The forearm of a 20 kg robot turns in one crossed-roller bearing, 100 × 150 × 20, with a split outer ring. Please design the piece that holds that outer ring in its aluminium casing.

Datum: the bearing's exposed face.
- The outer ring stands 0.2 mm proud of the casing face around it. That face has eight M5 threads on a 161 mm circle.
- The casing is 174 mm across here, and the part comes in through a 176 mm bore.
- The inner ring turns with a spindle, whose flange is 122 mm across from 4 mm in front of the datum.
- A gear of 150 mm diameter turns with it, its back 12.5 mm in front of the datum.
- The housing of the gear's pinion, a 48 mm cylinder, is fixed in the casing, square to the bearing's axis. Its flat end lies 77.5 mm from that axis. There its side comes to 9.7 mm in front of the datum, 21° round from one of the threads and 24° from the next.

An emergency stop puts about 2,000 N m of bending through the bearing. Everything runs in oil. We build 1,500 robots a year.

A plain ring can do this, but it needs twelve screws, not eight. It overlaps the outer bearing ring and is pulled down by the screws. Because the bearing stands 0.2 mm proud, the ring always presses on the bearing and never just on the casing.

The bore is 136 mm. That covers 7 mm of the outer ring all round, and stays 7 mm clear of the spindle's flange. The outside is 172 mm, which passes the casing's bore.

Bending lifts the bearing's edge, at about 147 mm diameter, with up to 4 × 2,000 / (8 × 0.147) = 6.8 kN for each of eight screws. An M5 of class 12.9 can be tightened to about 10 kN, but not all of that reaches the bearing. The screws pull 7 mm outside its edge, so the ring tips. If it were 6 mm thick, then from about 1.6 kN a screw its rim, 5 mm outside the screws, would rest on the casing and take 7/12 of the rest. The bearing would get 1.6 + 8.4 × 5/12 = 5.1 kN, a quarter too little, and the joint would open.

So the ring is 8 mm thick, with twelve M5 × 16 screws. Bending then asks for 4.5 kN a screw, and the bearing gets 2.6 + 7.4 × 5/12 = 5.7 kN, so the joint stays closed. The ring stays 1.7 mm clear of the pinion's housing and 4.5 mm clear of the gear's back. Its 8.5 mm screw heads reach 0.5 mm past that back, but begin at 152.5 mm diameter, 1.25 mm outside the gear's rim.

The casing's designer is asked for twelve evenly spaced M5 threads on the same 161 mm circle, in place of the eight and no deeper. The screw heads reach past the side of the pinion's housing, so the twelve must be counted from the thread that lies 21° from it: the nearest head then stays 3.5 mm clear of the housing's flat end. Counted from the thread at 24°, a head would hit the housing.

C45 steel is strong enough, and at 8 mm the ring is stiff enough. The ring is turned from tube, which wastes little, then drilled and blackened.

CAD program (CadQuery, mm):

```python
"""Retainer for the bearing of J4, the joint in which the forearm turns.

The bearing's exposed face lies at z = 170, and the ring in front of it, toward lower z.
"""

import cadquery as cq

LEAD = 0.5
CLEAR = {5: 5.5}  # ISO 273
BOX_BORE = 176
J4_BEARING_X = 170
J4_CLAMP_SCREWS = (161, 12)  # bolt circle, number of screws

# 8 mm thick, so that enough of the screws' pull reaches the bearing
ring = (
    cq.Workplane("XY", origin=(0, 0, J4_BEARING_X - 8))
    .circle((BOX_BORE - 4) / 2)
    .circle(136 / 2)
    .extrude(8)
    .edges("%CIRCLE")
    .chamfer(LEAD)
)

circle, count = J4_CLAMP_SCREWS
ring = (
    ring.faces(">Z")
    .workplane(origin=(0, 0, J4_BEARING_X))
    .polarArray(circle / 2, 0, 360, count)
    .hole(CLEAR[5])
)

result = ring
```
